- Closes the open side of a small steel box that covers a force sensor's preload screw and cable.
- Box: rim 40 × 150 mm, mouth 30 × 130 mm, both centred. Two M4 threads on the long centreline, 70 mm either side of the middle.
- The lid carries no measured force. It keeps out oil and swarf and takes an occasional knock.
- It comes off whenever the preload is adjusted, with a hexagon key.
- 200 needed a year.

Nothing loads this lid, so a flat plate is enough: DC01 sheet, 2 mm thick, cut by laser and painted. There is no fold, because the box's own rim supports the lid all round, 5 mm wide along the sides and 10 mm at the ends.

The outline matches the rim at 40 × 150 mm, so no edge stands out to catch a sleeve. Two 4.5 mm holes, 140 mm apart, clear the M4 screws by 0.5 mm and take up small errors in the tapped holes. They lie 5 mm from the ends, over the solid rim and outside the mouth.

The part in build123d (millimetres):

```python
"""Sensor lid, drawn upright: its length runs along z with the middle at z = 253, and y = 0 lies on the box's rim."""

from functools import cache
from build123d import *

BOX_W = 40
BOX_LOW = 178
BOX_TOP = 328
LID_SCREW_H = (183, 323)
Y = Vector(0, 1, 0)
UP = (Align.CENTER, Align.CENTER, Align.MIN)
CUT = Mode.SUBTRACT


def block(x, y, z, mode=Mode.ADD):
    with Locations((sum(x) / 2, sum(y) / 2, sum(z) / 2)):
        Box(abs(x[1] - x[0]), abs(y[1] - y[0]), abs(z[1] - z[0]), mode=mode)


def bosses(places, along, d, length, mode=Mode.ADD):
    with Locations(*[Plane(p, z_dir=along).location for p in places]):
        Cylinder(d / 2, length, align=UP, mode=mode)


def holes(places, along, d, depth):
    bosses(places, along, d, depth, CUT)


@cache
def make_sensor_lid():
    with BuildPart() as lid:
        block((-BOX_W / 2, BOX_W / 2), (0, 2), (BOX_LOW, BOX_TOP))
        holes([(0, 0, h) for h in LID_SCREW_H], Y, 4.5, 2)
    return lid.part


result = make_sensor_lid()
```
